Between a cart's steering crank and each front wheel's 80 mm steering arm runs a link whose eyes lie 195 mm apart. The eyes are bought rod ends, each 43 mm from eye to end face with an M10 thread 20 mm deep, one right-hand and one left-hand, locked by 5 mm thin nuts; this piece joins them, and a fitter must be able to set the wheel's toe without unhooking either end. It pushes and pulls with up to 800 N, at full lock, sits in road spray, and is made twenty times a year.

With opposite threads in the two rod ends, turning the rod changes the length directly: 3 mm a turn, which moves an 80 mm arm by 2.1°. Two flats in the middle, 10 mm apart and 14 long, take a spanner.

The rod ends leave 109 mm between their faces. At 139 mm overall, the rod goes 15 mm into each, with 5 mm of thread depth in hand. Each thread is 28 mm long, enough for the lock nut and the adjustment.

The middle is 12 mm thick, so the flats keep a full 10 mm. Even taken as an M10 core over all 195 mm, it would buckle only near 12 kN, against 800 N.

C45 bar is turned, threaded and zinc plated against spray.

The model, in build123d:

```python
"""Tie rod. Right-hand thread at the origin and left-hand at the far end, so that turning it sets the toe."""

from build123d import *

SIDES = (-1, 1)  # the two flats
LOW = (Align.CENTER, Align.CENTER, Align.MIN)
LEAD_IN = 0.5
KINGPIN_Y = 225
ARM_IN = 10
CRANK_Y = 20
ROD_END_L = 43
ROD_END_IN = 15
ROD_OUTER_Y = KINGPIN_Y - ARM_IN
ROD_GAP = ROD_OUTER_Y - CRANK_Y - 2 * ROD_END_L
TIE_ROD, ROD_FLATS = [(10, 28), (12, ROD_GAP + 2 * ROD_END_IN - 56), (10, 28)], (10, 14)


def length(lands):
    return sum(l for d, l in lands)


def outline(lands, bore=False):
    """The (radius, z) corners of a stepped shaft or bore, with a lead-in on every edge that stands out."""
    points, z, way = [], 0, -1 if bore else 1
    for k, (d, l) in enumerate(lands):
        edges = [LEAD_IN if n in (-1, len(lands)) or way * (d - lands[n][0]) > 2 * LEAD_IN + 0.5 else 0 for n in (k - 1, k + 1)]
        points += [(d / 2 - way * edges[0], z), (d / 2, z + edges[0])][not edges[0]:]
        points += [(d / 2, z + l - edges[1]), (d / 2 - way * edges[1], z + l)][not edges[1]:]
        z += l
    return points


def shape(points, radii=0, plane=Plane.XY):
    """A sketch through the points, with one radius for all corners or one for each."""
    with BuildSketch() as flat:
        with BuildLine():
            Polyline(*points, close=True)
        make_face()
        for point, r in zip(points, radii if isinstance(radii, list) else [radii] * len(points)):
            if r:
                fillet(flat.vertices().sort_by_distance((*point, 0))[0], r)
    return plane * Face(flat.face().outer_wire()) if flat.face().normal_at().Z > 0 else plane * -flat.face()


def half_section(outside, inside=None):
    return shape(outline(outside) + (outline(inside, True)[::-1] if inside else [(0, length(outside)), (0, 0)]), plane=Plane.XZ)


def block(l, w, low, high, x=0, y=0, mode=Mode.ADD):
    with Locations((x, y, low)):
        Box(l, w, high - low, align=LOW, mode=mode)


with BuildPart() as rod:
    revolve(half_section(TIE_ROD), Axis.Z)
    for side in SIDES:
        block(TIE_ROD[1][0], 4, (length(TIE_ROD) - ROD_FLATS[1]) / 2, (length(TIE_ROD) + ROD_FLATS[1]) / 2, 0, side * (ROD_FLATS[0] / 2 + 2), Mode.SUBTRACT)

result = rod.part
```
